- Frame that closes a mast panel round its LED sign, outdoors. It carries no sign weight, only the pressure of the sign's rubber seal and, when the panel lies folded, the push of two soft rubber buffers, 35 mm across, at x ±184, y 19.
- Datum: the panel's centreline (x) and rear edge (y forward).
- Panel: an open pan, 406 x 702 mm. At the front the finished panel's sign side is bevelled at 45 degrees, 22.2 mm off each face; the pan's side edges are cut 3.8 mm behind that line, and its front edge ends 23.7 mm below the sign side. Another panel's nose rolls past, so nothing may stand out there.
- Sign: 320 x 640 mm, centred at y 336.
- Outside the pan, lugs 18 mm wide and 14 mm deep hold the frame by M3 screws from the far side. Screws at x ±210, y 79, 263, 415, 560; and at y -7, x ±25 (both in one lug, 68 mm wide), ±136.
- A cable leaves through the nose at x 179 in a duct 13 mm wide, from y 657 forward.
- Yearly need: 50.

The screws come from behind and there is no room for nuts on the face, so the frame itself must hold the threads. That settles 3 mm sheet: an M3 thread gets six turns. I laser-cut it from 5052, which takes the bend, and powder-coat it.

Ears, 14 mm deep, stand out from the edge under the lugs and carry the twelve threads. The two middle screws at the rear share one ear, 68 mm wide. All the fixings stay outside the pan, where they need no sealing.

The window is 324 x 644 mm, 2 mm clear of the sign all round for its seal. This leaves 41 mm of sheet at the sides but only 14 mm at the rear, which is enough for seal pressure alone. The buffers press on the rear corners, beside the window. Even 100 N on one, more than the whole panel weighs, acting 19 mm inside the pan's edge on a strip 35 mm wide, gives 36 MPa; 5052-H32 yields at about 190. At the front the sheet is bent by 45 degrees into a lip over the bevel. It closes the nose and stays inside the line that the other panel rolls past. The frame is bedded on the pan in sealant, which also fills the 0.8 mm left behind the lip. A 13 mm slot through the front edge lets the cable out.

CAD program (CadQuery, mm):

```python
"""Head bezel, sign side up. y = 0 lies 266 mm ahead of the panel's rear edge, z = 0 in the panel's middle plane."""

import math
import cadquery as cq

SIDES = (1, -1)  # right, left
SHEET = 3
KNEE_Y = 403
PANEL_X, PANEL_W, PANEL_REAR = 203, 33, -266
PANEL_NOSE = KNEE_Y + PANEL_W
RAIL_W = 30
BEVEL = 22.2
SIGN = (320, 640)
SIGN_Y = 70
SIGN_GAP = 2
DUCT_X = 179
DUCT_SLOT = 13
DUCT_Y = 391
LUG_W = 18
LUG_OUT = 14
SIDE_LUG_YS = (-187, -3, 149, 294)
REAR_LUG_X = 136
TWIN_LUG = 25

SIDE_LUGS = [(s * (PANEL_X + LUG_OUT / 2), y) for s in SIDES for y in SIDE_LUG_YS]
REAR_LUGS = [(s * REAR_LUG_X, PANEL_REAR - LUG_OUT / 2) for s in SIDES]
LUG_SCREWS = SIDE_LUGS + REAR_LUGS + [(s * TWIN_LUG, PANEL_REAR - LUG_OUT / 2) for s in SIDES]

inset = SHEET * math.cos(math.radians(45))
outer_bend = (PANEL_NOSE - BEVEL, PANEL_W)
inner_bend = (PANEL_NOSE - BEVEL - SHEET * math.tan(math.radians(22.5)), PANEL_W - SHEET)

# bent sheet
frame = (
    cq.Workplane("YZ")
    .polyline([
        (PANEL_REAR, PANEL_W),
        outer_bend,
        (PANEL_NOSE, PANEL_W - BEVEL),
        (PANEL_NOSE - inset, PANEL_W - BEVEL - inset),
        inner_bend,
        (PANEL_REAR, PANEL_W - SHEET),
    ])
    .close()
    .extrude(PANEL_X, both=True)
    .edges(cq.selectors.NearestToPointSelector((0, *outer_bend)))
    .fillet(2 * SHEET)
    .edges(cq.selectors.NearestToPointSelector((0, *inner_bend)))
    .fillet(SHEET)
)

# lugs
lug_plane = cq.Workplane("XY", origin=(0, 0, RAIL_W))
frame = (
    frame
    .union(lug_plane.pushPoints(SIDE_LUGS).rect(LUG_OUT, LUG_W).extrude(SHEET))
    .union(lug_plane.pushPoints(REAR_LUGS).rect(LUG_W, LUG_OUT).extrude(SHEET))
    .union(
        lug_plane.center(0, REAR_LUGS[0][1])
        .rect(2 * TWIN_LUG + LUG_W, LUG_OUT)
        .extrude(SHEET)
    )
)

# sign window, duct slot and lug screws
window = (
    cq.Workplane("XY")
    .center(0, SIGN_Y)
    .rect(SIGN[0] + 2 * SIGN_GAP, SIGN[1] + 2 * SIGN_GAP)
    .extrude(PANEL_W)
    .edges("|Z")
    .fillet(SIGN_GAP)
)
duct = (
    cq.Workplane("XY")
    .center(DUCT_X, PANEL_NOSE)
    .rect(DUCT_SLOT, 2 * (PANEL_NOSE - DUCT_Y))
    .extrude(PANEL_W)
    .edges("|Z")
    .fillet(1)
)
screws = cq.Workplane("XY").pushPoints(LUG_SCREWS).circle(3 / 2).extrude(PANEL_W)

result = frame.cut(window).cut(duct).cut(screws)
```
